- Rotor of a hose pump that doses seed slurry: it carries three rollers round inside a curved track.
- Datum: rotor axis at the pump's floor, heights upwards.
- Floor: acetal, 10.5 mm thick, with a 5 mm bearing hole.
- Servo horn above: 20 mm diameter, its end face at 25.5 mm, with four M3 threads 4 mm deep, 7 mm from the axis.
- Track: 33.5 mm radius. The hose lies against it, 12 mm outside with 2 mm walls, centred at 12.5 mm height.
- Rollers: 14 mm diameter, 17.6 mm long, turning on 4 mm stainless pins 26 mm long. They should squeeze the two hose walls from 4 to 3.4 mm.
- Torque: 2 N m rated, 4 N m peak; 45 rpm.
- Floods with sea water.
- One in each pump, 20 a year.

The dose depends on all three rollers squeezing alike, so their pins must be parallel and equally far from the axis. The pins are set 23.1 mm out: 33.5 - 23.1 - 7 leaves 3.4 mm for the hose.

The spool is one turned piece with two flanges, and each pin hole is drilled and reamed through both in line. At 3.97 mm the holes grip the pins at both ends. In plastic flanges, one only 3 mm thick, that press fit would relax, so the spool is 6061 aluminium, hard anodised against the sea. The anodising does not protect the pin holes: the press fit breaks it, and in sea water the stainless pins would corrode the bare aluminium that grips them. The holes must therefore be masked from the anodising, so that they stay at 3.97 mm, and the pins pressed in with retaining compound, which keeps the sea out of the joints. The compound must not reach the rollers, which would stick to their pins: each pin goes dry through the first flange and its roller, and the compound is put only in the second flange's hole and on the pin's tail, just before they go home.

The flanges are 57 mm across, inside the rollers' 60.2 mm, and stand 18 mm apart, which gives the rollers 0.4 mm of end play. A 28 mm hub between them stays 2 mm clear of the rollers.

A 4.94 mm stub below runs in the floor. On top, a 1 mm recess centres the servo's horn. Four M3 screws, countersunk from below, pass through the hub; at 4 N m each carries 4 / (4 x 0.007) = 143 N.

CAD program (CadQuery, mm):

```python
"""Pump spool. Carries the rollers between its flanges; its stub runs in the pump's floor.

z = 0 is the underside of the lower flange, 0.5 above that floor.
"""

import cadquery as cq

CLEAR = {2.5: 2.9, 3: 3.4, 4: 4.5, 5: 5.5, 8: 8.5}
SINK = 2.24  # head of an ISO 10642 screw, in diameters
LEAD_IN = 0.5
HORN_SEAT_D = 20.1
HORN_SEAT = 1
HORN_HOLES = [(7, 0), (0, 7), (-7, 0), (0, -7)]
SPOOL_D = 57
SPOOL_HUB_D = 28
SPOOL_Z = (3, 21, 26)
SPOOL_STUB_D = 4.94
SPOOL_STUB_L = 6
ROLLERS = 3
ROLLER_PIN_SEAT = 3.97
ROLLER_R = 23.1

low, high, top = SPOOL_Z
r, hub, stub = SPOOL_D / 2, SPOOL_HUB_D / 2, SPOOL_STUB_D / 2

result = (
    cq.Workplane("XZ")
    .polyline([
        (0, -SPOOL_STUB_L),
        (stub - LEAD_IN, -SPOOL_STUB_L),
        (stub, LEAD_IN - SPOOL_STUB_L),
        (stub, 0),
        (r, 0),
        (r, low),
        (hub, low),
        (hub, high),
        (r, high),
        (r, top),
        (0, top),
    ])
    .close()
    .revolve(360, (0, 0, 0), (0, 1, 0))
    .copyWorkplane(cq.Workplane("XY", origin=(0, 0, top)))
    .pushPoints([(0, 0)])
    .hole(HORN_SEAT_D, HORN_SEAT)
    .polarArray(ROLLER_R, 0, 360, ROLLERS)
    .hole(ROLLER_PIN_SEAT)
    .copyWorkplane(cq.Workplane("YX"))
    .pushPoints(HORN_HOLES)
    .cskHole(CLEAR[3], 3 * SINK, 90)
)
```
